Two oil filters, a return valve block and a lamp stand on this shelf at the rear of a hydraulic cart. Positions are x from the cart's centre line and y rearwards from the shelf's front support. Supports 40 mm wide start at y 0 and 247; the end panel is at y 416. Filter bowls of 100 mm hang through the shelf at (-215, 350) and (5, 190), each held by four M8 screws at ±45 and ±48 mm. The block takes M8 screws at (120, 396) and (370, 324), the lamp a 22.5 mm hole at (-143, 81). A thin bay wall with its outer face at x -328 needs M6 fixings at y 70 and 166, 50 mm above the supports. The first filter weighs 19 kg and carries 10 kg of valves centred at y 460. Sixty a year.

The first filter hangs behind the rear support, whose edge is at y 287. Filter and valves give about 190 × 63 + 100 × 173 = 29,000 N·mm there. If only the 116 mm under the filter's foot carried it, 5 mm plate would see about 60 MPa, which suits S235.

The bowl holes are 104 mm, 2 mm clear all round. About 9 mm of plate remains between each and its 10 mm screw holes. The plate stops 1 mm short of the end panel.

The left edge folds up 80 mm to take the bay wall, with two 8.7 mm holes for clinch nuts, so those screws go in from inside the bay. The inner bend radius equals the thickness. One laser-cut blank and one fold make the piece, which is welded to its supports and coated.

The model, in FreeCAD:

```python
"""Shelf. Drawn upside down: its x runs to the left. Its y counts from the cart's front, so the front support starts at y 1330."""

import FreeCAD as App
import Part
from FreeCAD import Vector

CLEAR = {5: 5.8, 6: 7.5, 8: 10, 12: 13.5, 16: 17.5}  # the small sizes leave room for a welded frame and its coat
CLINCH = 8.7
T = 2
HEAVY = 5
LENGTH = 1750
NOTCH_LEFT = -324
REAR = LENGTH - 2 * T
WAIST_Z = 1210
SHELF_Y = (1350, 1597)
SHELF, PORT_Z = WAIST_Z + 20 + HEAVY, 1280
PRESSURE_FILTER, RETURN_FILTER, POLE = (-215, 1680), (5, 1520), (-143, 1411)
FILTER_BOLTS, BOWL, BAY_SCREWS = [(u, v) for u in (-45, 45) for v in (-48, 48)], 100, (1400, 1496)
RETURN_AT, RETURN_BLOCK = (245, 1690), (300, 110, 110)
RETURN_BOLTS = [(-125, 36), (125, -36)]
FLANGE = 80

left = 2 * T + HEAVY - NOTCH_LEFT
right = -RETURN_AT[0] - RETURN_BLOCK[0] / 2
front, rear = SHELF_Y[0] - 20, REAR - 1

# the sheet with its folded edge
profile = Part.makePolygon([
    Vector(right, front, 0),
    Vector(left, front, 0),
    Vector(left, front, -FLANGE),
    Vector(left - HEAVY, front, -FLANGE),
    Vector(left - HEAVY, front, -HEAVY),
    Vector(right, front, -HEAVY),
    Vector(right, front, 0),
])
body = Part.Face(profile).extrude(Vector(0, rear - front, 0))
for x, z, radius in ((left, 0, 2 * HEAVY), (left - HEAVY, -HEAVY, HEAVY)):
    middle = Vector(x, (front + rear) / 2, z)
    body = body.makeFillet(radius, [e for e in body.Edges if e.CenterOfMass.isEqual(middle, 0.001)])

# screws through the flange
holes = [
    Part.makeCylinder(CLINCH / 2, HEAVY, Vector(left - HEAVY, y, SHELF - HEAVY - PORT_Z), Vector(1, 0, 0))
    for y in BAY_SCREWS
]

# filters, return block and pole
filters = [(-x, y) for x, y in (PRESSURE_FILTER, RETURN_FILTER)]
bolts = [(x + u, y + v) for x, y in filters for u, v in FILTER_BOLTS]
bolts += [(-RETURN_AT[0] - u, RETURN_AT[1] + v) for u, v in RETURN_BOLTS]
for points, diameter in (
    (filters, BOWL + 4),
    (bolts, CLEAR[8]),
    ([(-POLE[0], POLE[1])], 22.5),
):
    holes += [Part.makeCylinder(diameter / 2, HEAVY, Vector(x, y, -HEAVY)) for x, y in points]

result = body.cut(holes)
Part.show(result)
```
